The round edge of a dining table takes forearms, chair backs and spills. Its board core needs a solid rim, made up of equal pieces set end to end.

- Datum: the centre of the round top, at mid-thickness of the board.
- The core is 25 mm thick with an edge radius of 580 mm. A groove 8 mm wide and 8.5 mm deep runs round it at mid-thickness.
- The finished table edge has a radius of 600 mm.
- Each piece covers 36 degrees and meets the next on a radial face.
- Both faces finish flush with the core.
- The edge must be comfortable under a bare forearm.
- No moulds or bending forms may be made.
- Ten to a table, 20,000 a year.

Solid ash stands up to knocks that would crush a board's edge. Bending is ruled out, so each piece is sawn from straight strip: mitred to length, hollowed to 580 mm radius, and glued on with its back still straight for the clamps. The outside is then routed to 600 mm on the core.

Over 36 degrees the grain runs at most 18 degrees off the edge, at the ends. The finished piece is 56 mm across, tongue included, so a strip 60 mm wide is enough and leaves 4 mm for hollowing and routing.

The tongue is 7.8 mm thick, about a third of the thickness, and 8 mm long. It slides into the 8 mm groove and stops 0.5 mm short of the bottom, so the shoulders close tight.

Both outer corners are rounded at 12 mm. On 25 mm of thickness that leaves a 1 mm flat, so the edge is almost a half round.

CAD program (OpenSCAD, mm):

```openscad
// Curved lipping.

$fn = 96;

TOP_T = 25;
TOP_R = 600;
TOP_FN = 720; // facets to a full turn at the top's radius
LIP_W = 20; LIP_R = 12; LIP_COUNT = 5; // solid lipping: width, rounding, segments to a half; glued on oversize, then flushed and rounded with its board
LIP_ANGLE = 180 / LIP_COUNT;
CORE_R = TOP_R - LIP_W;
LIP_TONGUE_T = 7.8; LIP_TONGUE_W = 8;

function arc(centre, r, from, to, steps) =
    [for (i = [0:steps]) let (a = from + (to - from) * i / steps)
        centre + r * [cos(a), sin(a)]];

module lipping_section() {
    steps = 24; // facets to a quarter round
    polygon(concat(
        [
            [CORE_R - LIP_TONGUE_W, -LIP_TONGUE_T / 2],
            [CORE_R, -LIP_TONGUE_T / 2],
            [CORE_R, -TOP_T / 2]
        ],
        arc([TOP_R - LIP_R, -TOP_T / 2 + LIP_R], LIP_R, -90, 0, steps),
        arc([TOP_R - LIP_R, TOP_T / 2 - LIP_R], LIP_R, 0, 90, steps),
        [
            [CORE_R, TOP_T / 2],
            [CORE_R, LIP_TONGUE_T / 2],
            [CORE_R - LIP_TONGUE_W, LIP_TONGUE_T / 2]
        ]
    ));
}

module lipping() {
    rotate([0, 0, -LIP_ANGLE / 2])
        rotate_extrude(angle = LIP_ANGLE, $fn = TOP_FN)
            lipping_section();
}

lipping();
```
